Each of a seed drone's four splayed legs, a 22.225 mm tube, is joined to the underside of a 19.05 mm square rail by this piece, and since the corners mirror each other, one item should serve all four, 160 a year. The rail has two holes for M5 screws, 14 mm to either side of the datum along the rail; the leg's axis passes through the datum, leans 23 degrees from the vertical, and heads outward at 50 degrees from square across the rail, towards the rail's near end. A hard landing pushes up with 196 N at the foot, 564 mm down the leg, which makes 43 N m at the rail, outdoors and in mud.

The simplest form for a leaning tube is a round socket on the leg's own axis, cut off at 23 degrees where it meets the rail. It is turned and bored from 6061, then the seat is milled and tapped on an angle plate.

The bore is 22.35 mm and 40 mm deep, with a 3.3 mm wall. Landing stress there is about 27 MPa. A 4.5 mm cross hole takes an M4 bolt through the leg. It lies on the neutral axis of the lean.

Left and right corners need the screws turned 40 degrees opposite ways. Four M5 threads in the seat cover both, and two are used at each corner. They run square to the seat, so they lean inside the head. At 42 mm diameter the head keeps at least 1.7 mm of metal outside them. The solid 20 mm above the bore leaves 3.4 mm under the drilled holes.

The model, in build123d:

```python
"""Leg socket, drawn with the leg upright: z runs up its axis from the datum on the rail's underside, x points to the side toward which the leg heads, and the seat is tilted."""

import math
from build123d import *

def sin(degrees):
    return math.sin(math.radians(degrees))


def cos(degrees):
    return math.cos(math.radians(degrees))


def tan(degrees):
    return math.tan(math.radians(degrees))


def spun(point, degrees):
    return (point[0] * cos(degrees) - point[1] * sin(degrees), point[0] * sin(degrees) + point[1] * cos(degrees), *point[2:])


CLEAR = {3: 3.4, 4: 4.5, 5: 5.5}  # clearance holes, ISO 273 medium
PITCH = {3: 0.5, 4: 0.7, 5: 0.8}
LEG_TILT = 23
LEG_HEADING = 50
SOCKET_HEAD_D, SOCKET_D, SOCKET_L = 42, 29, 60
SOCKET_BORE, SOCKET_FLOOR, SOCKET_BOLT = 22.35, 20, 44
SOCKET_HOLE_R, SOCKET_TAP = 14, 10.2
SOCKET_HOLES = [spun((way * SOCKET_HOLE_R, 0), hand * (90 - LEG_HEADING)) for way in (1, -1) for hand in (1, -1)]  # one socket serves both hands


def half_section(points):
    return Face(Wire.make_polygon([(r, 0, z) for r, z in points]))


def tapped(d, depth):
    """The room of a blind thread that runs down from z = 0, with its drilled end."""
    core, bottom = (d - PITCH[d]) / 2, depth + 3 * PITCH[d]
    return Solid.revolve(half_section([(0, 0), (d / 2, 0), (d / 2, -depth), (core, -depth), (core, -bottom), (0, -bottom - core * tan(20))]), 360, Axis.Z)


def facing(origin, z_dir, x_dir=None):
    return Plane(origin=origin, x_dir=x_dir, z_dir=z_dir).location


SOCKET_RISE = SOCKET_HEAD_D / 2 * tan(LEG_TILT) + 0.5
SOCKET_PROFILE = [(SOCKET_D / 2 - 0.5, -SOCKET_L), (SOCKET_D / 2, 0.5 - SOCKET_L), (SOCKET_D / 2, -22), (SOCKET_HEAD_D / 2, -11), (SOCKET_HEAD_D / 2, SOCKET_RISE)]
SOCKET_INSIDE = [(SOCKET_BORE / 2 + 0.5, -SOCKET_L), (SOCKET_BORE / 2, 0.5 - SOCKET_L), (SOCKET_BORE / 2, -SOCKET_FLOOR)]

seat = Rot(0, LEG_TILT, 0)
with BuildPart() as socket:
    revolve(half_section([*SOCKET_PROFILE, (0, SOCKET_RISE), (0, -SOCKET_FLOOR), *SOCKET_INSIDE[::-1]]), Axis.Z)
    split(bisect_by=Plane(seat), keep=Keep.BOTTOM)
    with Locations(*[seat * Pos(x, y, 0) for x, y in SOCKET_HOLES]):
        add(tapped(5, SOCKET_TAP), mode=Mode.SUBTRACT)
    with Locations(facing((0, 0, -SOCKET_BOLT), (0, 1, 0))):
        Hole(CLEAR[4] / 2)

result = socket.part
```
